An FPV camera sits between the two cheeks of a rigid plastic housing. A liner on each side must hold it, damp it and let its angle be set. Datum: the camera's lower side screw and its side face.

1. The cheek's inner face is 2 mm from the camera; the cheek is 3.5 mm thick.
2. Each cheek has two windows, 11 x 8 mm with 2.5 mm corners, centred on the lower screw and 16 mm above it.
3. The camera has M2 threads at both places, 3.5 mm deep. The screws are M2 x 5, with heads 3.8 mm across and 2 mm high, and must not stand out of the cheek.
4. The camera turns 7.5° each way about the lower screw, then stays put.
5. It weighs 15 g and pulls with 1.3 N in the hardest climb.
6. One design for both sides, 600 a year, outdoors.

The liner must be soft to damp the camera and to wedge in the windows, so it is TPU. Every feature draws in one direction, which suits a plain two-plate mould.

A 1.8 mm pad lies between camera and cheek. Two ribs stand 0.5 mm above it, so the 2 mm gap squeezes them by 0.3 mm and takes up the play.

Two plugs enter the windows. They are 0.2 mm oversize all round at the root and taper by 8°, so they start easily, end tight and leave the mould freely.

The lower hole is the pivot. The upper one is an arc slot of 16 mm radius covering 7.5° each way, where the screw clamps the setting. Both heads sit 2.5 mm from the camera, which gives 2.5 mm of thread and leaves the heads 1 mm inside the cheek. The slot is symmetrical, so one part fits both sides.

The part in CadQuery (millimetres):

```python
"""Camera insert. Wedges into both windows of either cheek. The camera pivots on the lower screw and is clamped in the arc slot."""

import math

import cadquery as cq

M2_HOLE = 2.2
TILT_RANGE = (15, 30)
WINDOW = (11, 8, 2.5)
CAMERA_SCREWS = 16
INSERT_T = 1.8
INSERT_RIB = 0.5  # the cheek squeezes it by 0.3
INSERT_BOSS = 3.2
INSERT_WEDGE = (0.2, 8)  # oversize at the root, and taper
INSERT_SEAT = 2.5


def window_outline(less):
    """The cheek's two windows, about the camera's side screws."""
    return (
        cq.Sketch()
        .push([(0, 0), (0, CAMERA_SCREWS)])
        .rect(WINDOW[0] - 2 * less, WINDOW[1] - 2 * less)
        .reset()
        .vertices()
        .fillet(WINDOW[2] - less)
    )


def tilt_slot(workplane, width):
    """The way of the camera's upper screw."""
    swing = math.radians(TILT_RANGE[1] - TILT_RANGE[0])
    outer, inner = CAMERA_SCREWS + width / 2, CAMERA_SCREWS - width / 2
    x, y = math.sin(swing / 2), math.cos(swing / 2)
    return (
        workplane.moveTo(outer * x, outer * y)
        .threePointArc((0, outer), (-outer * x, outer * y))
        .tangentArcPoint((-inner * x, inner * y), relative=False)
        .threePointArc((0, inner), (inner * x, inner * y))
        .tangentArcPoint((outer * x, outer * y), relative=False)
        .close()
    )


oversize, taper = INSERT_WEDGE
plate = cq.Sketch().push([(0, CAMERA_SCREWS / 2)]).rect(14, 26).reset().vertices().fillet(4)
body = cq.Workplane().placeSketch(plate).extrude(INSERT_T, taper=3)
bosses = (
    cq.Workplane(origin=(0, 0, INSERT_T))
    .placeSketch(window_outline(-oversize))
    .extrude(INSERT_BOSS, taper=taper)
)
ribs = (
    cq.Workplane(origin=(0, 0, INSERT_T))
    .pushPoints([(0, CAMERA_SCREWS / 2 - 2), (0, CAMERA_SCREWS / 2 + 2)])
    .slot2D(11, 1.2)
    .extrude(INSERT_RIB, taper=taper)
)
body = body.union(bosses).union(ribs)
for start, width in ((0, M2_HOLE), (INSERT_SEAT, 4.3)):
    pivot = cq.Workplane(origin=(0, 0, start)).circle(width / 2)
    body = body.cut(tilt_slot(pivot, width).extrude(INSERT_T + INSERT_BOSS))

result = body
```
